A robot's lifting mast stands beside two horizontal frame rails, one 143 mm above the other, and is fixed to each by one of these parts; 40 a year. The rail's side face and the mast's face are parallel, 22 mm apart. The rail's 6 mm slot runs along x at z = 0; the mast, 20 mm wide, has its 6 mm slot upright at x = 0. Both take M5 slot nuts.

A clamp bar on the mast's far side is drawn up by two M5 screws at x = ±25, z = -18, which enter this part by 10 mm. A belt runs 17 mm before and behind the mast's centre. On the upper bracket a drip pan rests at z = 28. A hand on the raised arm loads the upper one with 710 N along the rail and the mast with 27 Nm of twist. Wet air.

The part is a solid spacer block with screws going both ways, so I mill it from 6061: 70 x 56 x 22 mm. The thickness is the gap itself, and the height of ±28 mm meets the pan.

Two screws, 50 mm apart, go into the rail; two more, 38 mm apart one above the other, go into the mast. Spreading the rail pair along its slot lets it resist the mast's twist. The mast pair lies on the axis of that twist, so its spread only helps to keep the mast upright. The heads sit in 9.5 mm counterbores, 7 deep, from opposite faces, so neither pair touches the other profile. That leaves 15 mm of grip and 5 mm of an M5 x 20 screw for the nut.

For the clamp bar there are two blind M5 threads, 12 mm deep, in the mast's side. Their screws pass outside the belt with 5 mm to spare. The bar and block squeeze the whole mast, so its slot lips don't take the twist alone. Corners have a 6 mm radius.

The model, in OpenSCAD:

```openscad
// Mast bracket.
// Lies between a side rail's face (z = 0) and the mast's (z = 22). Here y points up:
// it is the brief's z, from the middle of the rail's slot

$fn = 96;
eps = 0.01;

CLEAR = 5.5;  // M5 clearance hole
PITCH = 0.8;  // M5 coarse thread
M5_COUNTERBORE = 9.5;
CELL = 20;
CAB_HALF = 180;
PANEL_T = 2;
POST_X = CAB_HALF - PANEL_T - CELL / 2;
MAST_X = -116;
MAST_WIDTH = 40;
MAST_LEFT = MAST_X - MAST_WIDTH / 2;
BRACKET = [70, 56, MAST_LEFT + POST_X - CELL / 2];
BRACKET_RAIL_PITCH = 50;
BRACKET_MAST_PITCH = 38;
BRACKET_GRIP = 15;
CLAMP_THREAD = [5, 12];  // diameter, depth
MAST_CLAMP_SCREWS = [for (x = [-1, 1] * BRACKET_RAIL_PITCH / 2) [x, -18]];  // on a bracket

module block(size, corner) {
    linear_extrude(size.z)
        offset(r = corner)
            square([size.x - 2 * corner, size.y - 2 * corner], center = true);
}

module holes(diameter, zs, places) {
    for (p = places)
        translate([p.x, p.y, zs[0]])
            cylinder(d = diameter, h = zs[1] - zs[0]);
}

// Runs down from z = 0, with the full depth of the tap drill under the thread
module blind_thread(thread, depth) {
    core = thread - PITCH;
    drilled = depth + 3 * PITCH;
    point = core / 2 / tan(59);
    rotate_extrude()
        polygon([
            [0, eps],
            [0, -drilled - point],
            [core / 2, -drilled],
            [core / 2, -depth],
            [thread / 2, -depth],
            [thread / 2, eps]
        ]);
}

module mast_bracket() {
    thick = BRACKET.z;
    on_rail = [for (x = [-1, 1] * BRACKET_RAIL_PITCH / 2) [x, 0]];
    on_mast = [for (y = [-1, 1] * BRACKET_MAST_PITCH / 2) [0, y]];
    difference() {
        block(BRACKET, 6);
        holes(CLEAR, [-eps, thick + eps], concat(on_rail, on_mast));
        holes(M5_COUNTERBORE, [BRACKET_GRIP, thick + eps], on_rail);
        holes(M5_COUNTERBORE, [-eps, thick - BRACKET_GRIP], on_mast);
        for (p = MAST_CLAMP_SCREWS)
            translate([p.x, p.y, thick])
                blind_thread(CLAMP_THREAD[0], CLAMP_THREAD[1]);
    }
}

mast_bracket();
```
